Please design the front cover that clamps two bearings into a flanged ball screw support. Datum is the housing flange's front face; depths run into the housing.

The bearing's outer ring lies 3.0 to 3.3 mm deep in a 62.01 mm bore; its face is 50 to 61 mm across. The cover must press that ring and never touch the flange. Allow 0.02 mm each way on the bore's depth.

The flange is 93 mm square, 117 over corners. It has four M10 threads on a 77 circle, 20 degrees off the centre lines, with 11.5 mm of full thread for M10 x 16 socket screws. M10 mounting bolts on a 95 circle, at the corners, have heads that bear on the flange.

A 50 x 7 seal sits 1 mm in front of the bearing, around a 38 mm collar. In front of that turns a nut, 48 mm over corners, starting 10 mm from the bearing. Keep within 19 mm of the bearing so that a spanner reaches the nut.

Clamp 30 kN, outward thrust 16 kN, coolant mist, 2,000 a year.

The ring's depth varies by 0.3 mm, so the spigot is 3.4 mm long, held to ±0.02. The seam then stays open by 0.06 to 0.44 mm before tightening.

I mill the outline and holes in C45 flat bar, then turn spigot, joint face and seal seat in one chucking, so that they run true together. Nickel plating protects it.

The plate is 14.6 mm thick. Counterbores 10 mm deep sink the screw heads and leave 4.6 mm beneath, so the screws enter the flange by 11.0 to 11.3 mm. At 11.5 kN a screw, shear around a 16 mm head is 11,500 / (π x 16 x 4.6) = 50 MPa. The counterbores leave 1.6 mm at the cover's sides. Plain 17.5 mm holes pass the mounting bolts' heads.

The seal enters through the spigot and stops on a 1 mm step bored 46. Beyond it, a 50 mm recess clears the nut's corners by 1 mm.

The part in OpenSCAD (millimetres):

```openscad
// Cover. z = 0 is its outer face and +z runs into the housing; with the bearing 3.0 mm deep, the flange's front face is at z = 15.

$fn = 180;
eps = 0.01;

EDGE = 0.5;
SQUARE = 93;
CORNERS = 117;
FLANGE_T = 15;
PILOT_L = 32;
BOLT_CIRCLE = 95;
BOLT_ANGLE = 45;
BOLT_HOLE = 11;  // ISO 273 clearance for M10
COUNTERBORE = 17.5;  // for ISO 4762 M10 heads
BEARING_D = 62;  // ISO 15
BEARING_W = 16;
PAIR_UNDER = 0.3;  // the most that a pair may be narrow, as ordered
INSET = 12;  // pilot's end to the bearing shoulder
SPIGOT_D = BEARING_D - 0.05;
COVER_GAP = PAIR_UNDER + 0.1;  // the seam stands open by 0.1 to 0.4
SCREW_CIRCLE = 77;
SCREW_ANGLE = 20;
HEAD_SINK = 10;
NUT_ROOM = 50;
SEAL_D = 50;
SEAL_SEAT = SEAL_D + 0.02;  // middle of H8
STEP_D = 46;  // the step that each seal is pressed against
STEP_W = 1;
COLLAR_L = 9;
LEAD_IN_L = 1.4;
SHOULDER = PILOT_L - INSET;
PAIR_MIDDLE = SHOULDER - BEARING_W;
SPIGOT_END = PAIR_MIDDLE - BEARING_W;
COVER_FACE = -2 * FLANGE_T;
COVER_T = FLANGE_T - COVER_GAP;
COVER_L = SPIGOT_END - COVER_FACE;
COVER_SEAT_L = COLLAR_L - STEP_W;
NUT_ROOM_L = COVER_L - COLLAR_L;

// Four places, evenly spaced on a circle.
module on_circle(diameter, angle) {
    for (i = [0:3])
        rotate([0, 0, angle + 90 * i])
            translate([diameter / 2, 0, 0])
                children();
}

// A square whose corners are turned off.
module turned_square(flats, corners) {
    intersection() {
        square(flats, center = true);
        circle(d = corners);
    }
}

// The square plate, chamfered around both faces.
module plate() {
    hull() {
        linear_extrude(COVER_T)
            turned_square(SQUARE - 2 * EDGE, CORNERS - 2 * EDGE);
        translate([0, 0, EDGE])
            linear_extrude(COVER_T - 2 * EDGE)
                turned_square(SQUARE, CORNERS);
    }
}

module spigot() {
    cylinder(d = SPIGOT_D, h = COVER_L - EDGE);
    translate([0, 0, COVER_L - EDGE])
        cylinder(d1 = SPIGOT_D, d2 = SPIGOT_D - 2 * EDGE, h = EDGE);
}

// The room for a seal below z = mouth, with the 20 degree lead-in of ISO 6194.
module seal_seat(mouth, depth) {
    r = SEAL_SEAT / 2;
    translate([0, 0, mouth])
        rotate_extrude()
            polygon([
                [0, -depth],
                [r, -depth],
                [r, -LEAD_IN_L],
                [r + EDGE, 0],
                [r + EDGE, eps],
                [0, eps]
            ]);
}

module nut_room() {
    r = NUT_ROOM / 2;
    rotate_extrude()
        polygon([
            [0, -eps],
            [r + EDGE, -eps],
            [r + EDGE, 0],
            [r, EDGE],
            [r, NUT_ROOM_L],
            [0, NUT_ROOM_L]
        ]);
}

difference() {
    union() {
        plate();
        spigot();
    }

    // The seal enters through the spigot; its step parts it from the room for the nut
    translate([0, 0, -eps])
        cylinder(d = STEP_D, h = COVER_L + 2 * eps);
    seal_seat(COVER_L, COVER_SEAT_L);
    nut_room();

    // The mounting bolts' heads pass through the cover and bear on the flange
    on_circle(BOLT_CIRCLE, BOLT_ANGLE)
        translate([0, 0, -eps])
            cylinder(d = COUNTERBORE, h = COVER_T + 2 * eps);

    on_circle(SCREW_CIRCLE, SCREW_ANGLE)
        translate([0, 0, -eps]) {
            cylinder(d = BOLT_HOLE, h = COVER_L + 2 * eps);
            cylinder(d = COUNTERBORE, h = HEAD_SINK + eps);
        }
}
```
